This part closes an opening 216 mm wide and 246 mm high in the iron base of a two-armed robot, and the power and signal cables from the cabinets plug into it. From the opening's centre, the base has six M5 threads at x = ±120 mm and y = -130, 0 and 130 mm.

Outside it carries, at x = ±60 mm, a power connector at y = 90 mm (opening 49 × 36 mm, four M4 at ±35, ±16 mm) and a signal connector at y = 36 mm (82 × 36 mm, four M4 at ±51.5, ±16 mm). Two round sockets with M20 shanks sit at x = 0, y = -20 and -64 mm. Inside, centred on x = ±62 mm, it carries a circuit board on two M3 screws 46 mm apart at y = -50 mm, and a battery on two M3 screws 60 mm apart at y = -80 mm. Plugs are pulled by hand, and there are 40 panels a year.

Everything here mounts on one flat face, so the part is a flat plate with windows: 260 × 290 mm in S235. It laps the opening by 22 mm on every side and leaves 10 to 15 mm outside the screw centres.

The thickness comes from the threads. The connectors and boards are screwed directly into the plate, which saves 24 nuts that would have to be held from behind. At 6 mm an M4 thread has 8.6 turns, of which the M4 × 8 screws, through the connectors' 4 mm flanges, use 5.7; a 3 mm sheet would give only 4.3, which repeated plugging could work loose.

A laser cuts the outline, the four connector windows, the 20.5 mm socket holes and the 5.5 mm screw holes in one go, so the connector pattern can change without a tool. Drilling and tapping of the 24 threads, deburring, masking and painting follow. Sockets, boards and batteries go on at the bench, and the finished panel is then offered up to the base.

The plugs carry 320 V, and with paint all over, nothing would surely earth the panel. So before it is painted, a ring of 12 mm diameter is masked on the outside, round the M5 hole at x = -120, y = -130 mm; that clears a 10 mm serrated washer by 1 mm all round. The screw there goes in on this washer and without threadlocker, since the teeth hold it, and earths the panel to the base, which has its own earth screw. The base's designer is asked to keep that one M5 thread free of paint.

CAD program (build123d, mm):

```python
"""Connector panel."""

import math
from collections import namedtuple
from types import SimpleNamespace
from build123d import *

Z = Vector(0, 0, 1)
Thread = namedtuple("Thread", "pitch clear head key")
PLATE_BREAK = 0.5  # chamfer round the faces listed as broken; this panel lists none
THREADS = {2.5: Thread(0.45, 2.9, 4.5, 2), 3: Thread(0.5, 3.4, 5.5, 2.5), 4: Thread(0.7, 4.5, 7, 3), 5: Thread(0.8, 5.5, 8.5, 4),
           6: Thread(1, 6.6, 10, 5), 8: Thread(1.25, 9, 13, 6), 10: Thread(1.5, 11, 16, 8), 12: Thread(1.75, 13.5, 18, 10),
           20: Thread(1.5, 20.5, 30, 10)}
PIN_SLOT = 1
INTERFACE_HOLES = 46
BATTERY_HOLES = 60
PANEL = (260, 290)
PANEL_T = 6
POWER = SimpleNamespace(name="Power", size="6B", poles=24, length=60, cable=14, side_entry=True)
SIGNAL = SimpleNamespace(name="Signal", size="16B", poles=72, length=93, cable=12, side_entry=False)
INSERT_W = 34


def lift(at, z):
    return at * Pos(0, 0, z)


def flip(at, z=0):
    return at * Pos(0, 0, z) * Rot(180, 0, 0)


def point(at, *local):
    return (at * Pos(*local)).position


def way(at, local=Z):
    return point(at, *local) - at.position


def ring(at, pcd, angles, start=0):
    """Places on a bolt circle: a count, or the angles."""
    angles = [start + k * 360 / angles for k in range(angles)] if isinstance(angles, int) else angles
    return [at * Rot(0, 0, a) * Pos(pcd / 2, 0, 0) for a in angles]


def spots(at, places):
    return [at * Pos(x, y, 0) for x, y in places]


def corners(x, y):
    return [(x, y), (-x, y), (-x, -y), (x, -y)]


HERE = Location()


def spun(outline, at=HERE):
    """The solid of revolution of a closed outline of (radius, z)."""
    return Solid.revolve(Face(Wire.make_polygon([(r, 0, z) for r, z in outline])), 360, Axis.Z).moved(at * Rot(0, 0, 37))


def prism(outline, z0, z1, at=HERE):
    wire = outline if isinstance(outline, Wire) else Wire.make_polygon(outline)
    return Solid.extrude(Face(wire), Z * (z1 - z0)).moved(lift(at, z0))


def hull(circles, inset=0):
    """The outline that wraps circles (x, y, r), listed anticlockwise."""
    normals = [math.atan2(b[1] - a[1], b[0] - a[0]) - math.acos((a[2] - b[2]) / math.dist(a[:2], b[:2]))
               for a, b in zip(circles, (*circles[1:], circles[0]))]
    arcs = []
    for (x, y, r), start, end in zip(circles, (normals[-1], *normals), normals):
        turns = [start + f * ((end - start) % math.tau) for f in (0, 0.5, 1)]
        arcs.append([(x + (r - inset) * math.cos(t), y + (r - inset) * math.sin(t)) for t in turns])
    return Wire([e for a, b in zip(arcs, (*arcs[1:], arcs[0])) for e in (Edge.make_three_point_arc(*a), Edge.make_line(a[2], b[0]))])


Cut = namedtuple("Cut", "kind at d depth more", defaults=(0, 0, None))


def tapped(places, d, depth, through=False):
    return [Cut("tap", at, d, depth, through) for at in places]


def slot_outline(width):
    return hull([(side * PIN_SLOT / 2, 0, width / 2) for side in (1, -1)])


def pilot_hole(cut):
    """Diameter and full-diameter depth of the drill that goes before a tap or reamer."""
    if cut.kind == "tap":
        pitch = THREADS[cut.d].pitch
        return round(cut.d - pitch, 2), cut.depth + (3.6 if cut.more else 2) * pitch
    return cut.d - 0.2, cut.depth + (2 if cut.more else 1)


def full_depth(cut):
    """How far a tap or reamer goes: past the far side of a through hole."""
    return cut.depth + cut.more * (2 * THREADS[cut.d].pitch if cut.kind == "tap" else 1.2)


def cutter(cut):
    kind, at, d, depth, more = cut
    if kind == "face" and isinstance(d, tuple):
        return prism([(d[0], d[1]), (d[2], d[1]), (d[2], d[3]), (d[0], d[3])], 0, depth, at)
    if kind == "slot":
        return prism(slot_outline(d), -depth, 0.1, at)
    r = d / 2
    if kind == "ring":
        return spun([(more / 2, 0), (r, 0), (r, depth), (more / 2, depth)], at)
    if kind == "face":
        outline = [(r, depth), (r, 0)]
    elif kind == "back":
        outline = [(r, 0), (r, -depth)]
    elif kind == "bore" and more[1]:
        outline = [(r + more[1] + 0.1, 0.1), (r, -more[1]), (r, -depth)]
    elif kind in ("tap", "ream"):
        core, deep = pilot_hole(cut)
        full = full_depth(cut)
        return spun([(0, 0.1), (r, 0.1), (r, -full), (core / 2, -full), (core / 2, -deep), (0, -deep - 0.18 * core)], at)
    else:
        outline = [(r, 0.1), (r, -depth - (0.3 if kind == "drill" else 0))]
    return spun([(0, outline[0][1]), *outline, (0, outline[-1][1])], at)


def machine(cuts):
    add([cutter(cut) for cut in cuts], mode=Mode.SUBTRACT)


Flat = namedtuple("Flat", "outline corner thick holes windows cuts broken", defaults=((), (), (), ()))


def flat_sketch(f):
    with BuildSketch() as sketch:
        Polygon(*f.outline, align=None)
        fillet(sketch.vertices(), f.corner)
        for x, y, d in f.holes:
            with Locations((x, y)):
                Circle(d / 2, mode=Mode.SUBTRACT)
        for x, y, w, h, r in f.windows:
            with Locations((x, y)):
                RectangleRounded(w, h, r, mode=Mode.SUBTRACT)
    return sketch.sketch


def faces_at(shape, at):
    """The flat faces that lie on z = 0 of a place, and look along its z."""
    return [face for face in shape.faces().filter_by(GeomType.PLANE)
            if face.normal_at().dot(way(at)) > 0.9999 and abs((face.center() - at.position).dot(way(at))) < 0.01]


def oblong(w, h):
    return corners(w / 2, h / 2)


def clear_holes(places, bolt):
    return [(x, y, THREADS[bolt].clear) for x, y in places]


def connector_screws(c, at=HERE):
    return spots(at, oblong(c.length + 10, 32))


def connector_window(c):
    return c.length - 11, INSERT_W + 2


# The first screw earths the panel: round its hole the outside is masked, 12 across, before painting
PANEL_SCREWS = [(x, y) for x in (10 - PANEL[0] / 2, PANEL[0] / 2 - 10) for y in (-130, 0, 130)]
PANEL_SOCKETS = ((0, -20), (0, -64))  # the waist's motor with brake, and its encoder
PANEL_CONNECTORS = {sign: [(c, Pos(-sign * 60, y, PANEL_T) * Rot(0, 0, 90 - sign * 90)) for c, y in ((POWER, 90), (SIGNAL, 36))] for sign in (-1, 1)}
PANEL_BOARDS, PANEL_BATTERY = {sign: flip(Pos(-sign * 62, -50)) * Rot(0, 0, 90) for sign in (-1, 1)}, Pos(30, 0)
CONNECTOR_PANEL = Flat(oblong(*PANEL), 8, PANEL_T, clear_holes(PANEL_SCREWS, 5) + clear_holes(PANEL_SOCKETS, 20),
                       [(at.position.X, at.position.Y, *connector_window(c), 2) for pair in PANEL_CONNECTORS.values() for c, at in pair],
                       [cut for pair in PANEL_CONNECTORS.values() for c, at in pair for cut in tapped(connector_screws(c, at), 4, PANEL_T, True)]
                       + [cut for at in PANEL_BOARDS.values()
                          for cut in tapped(ring(at, INTERFACE_HOLES, 2, 90) + ring(at * PANEL_BATTERY, BATTERY_HOLES, 2, 90), 3, PANEL_T, True)])
f = CONNECTOR_PANEL

with BuildPart() as plate:
    extrude(flat_sketch(f), amount=f.thick, dir=Z)
    if f.cuts:
        machine(f.cuts)
    for at in f.broken:
        chamfer(faces_at(plate.part, at)[0].outer_wire().edges(), PLATE_BREAK)

result = plate.part
```
